Top plate wanted for a sonar strut: it joins the strut to the underside of an instrument pod and keeps the sonar pointing where the inertial unit inside the pod believes it points. One a boat, twelve a year.

Datum: the strut's axis, x fore and aft.
- The strut is an aluminium tube, 50.8 mm across with a 3.2 mm wall. It ends at your underside and can be welded.
- Four M8 bolts come down through the pod's floor at 160 mm in x by 138 mm across. Their nuts and 16 mm washers are below you.
- Two 4 mm stainless dowel pins, pressed into a plate inside the pod, stand down from it at 52 mm either side in x. The strut must come off them by hand, yet turn by no more than 0.05 degree when refitted.

Someone may push the sonar sideways with 50 N, which brings 14 N m to your plate. It works just above the water, in spray and salt.

Strength is easily met. A sideways push of 14 N m puts about 100 N on the pair of bolts at one side, 44 mm out from the tube. The plate bends mostly beside the tube, and over the tube's 51 mm alone that is 23 MPa in 4.76 mm 5052-H32, which still yields only at about 65 MPa where the weld has annealed it. The plate must also stay flat beside the weld, and it welds to the tube.

It measures 196 x 170 mm with 12 mm corners, which leaves at least 8 mm of metal outside each washer. The bolt holes are 9 mm, loose enough that they never fight the dowels. There is a 20.5 mm hole in the middle, inside the tube.

The dowel holes decide the accuracy. At 4.03 mm they slide on the 4 mm pins, and 0.03 mm over 104 mm is 0.017 degree either way, 0.033 degree from limit to limit. Laser cutting makes the outline and bolt holes. The dowel holes are reamed after the strut is welded on, since the weld would move them. They go over both pins only if the spacings agree within 0.03 mm, so they are reamed in one clamping through this plate and the one that holds the pins, then opened to 4.03 mm in this plate alone. They are masked when the plate is powder coated, and the pins are greased at each refit, since stainless steel seizes in bare aluminium in salt.

The part in OpenSCAD (millimetres):

```openscad
// Strut flange.

$fn = 96;

SIDES = [-1, 1];  // port, starboard
THICK = 4.76;
CLEAR_M8 = 9;
IMU_DOWEL_DX = 52;
FLANGE = [196, 170];
CORNER_R = 12;
STRUT_D = 50.8;
STRUT_WALL = 3.175;
STRUT_BOLTS = [160, 138];
DOWEL_D = 4;
DOWEL_FREE = 0.03;
IMU_DOWELS = [for (s = SIDES) [s * IMU_DOWEL_DX, 0]];

function grid(size) = [for (a = SIDES, b = SIDES) [a * size[0] / 2, b * size[1] / 2]];

module rounded_rectangle(size, r) {
    offset(r = r)
        square([size[0] - 2 * r, size[1] - 2 * r], center = true);
}

module holes(d, places) {
    for (p = places)
        translate(p)
            circle(d = d);
}

module flange() {
    linear_extrude(height = THICK)
        difference() {
            rounded_rectangle(FLANGE, CORNER_R);
            circle(r = STRUT_D / 2 - STRUT_WALL - 12);
            holes(CLEAR_M8, grid(STRUT_BOLTS));
            holes(DOWEL_D + DOWEL_FREE, IMU_DOWELS);
        }
}

flange();
```
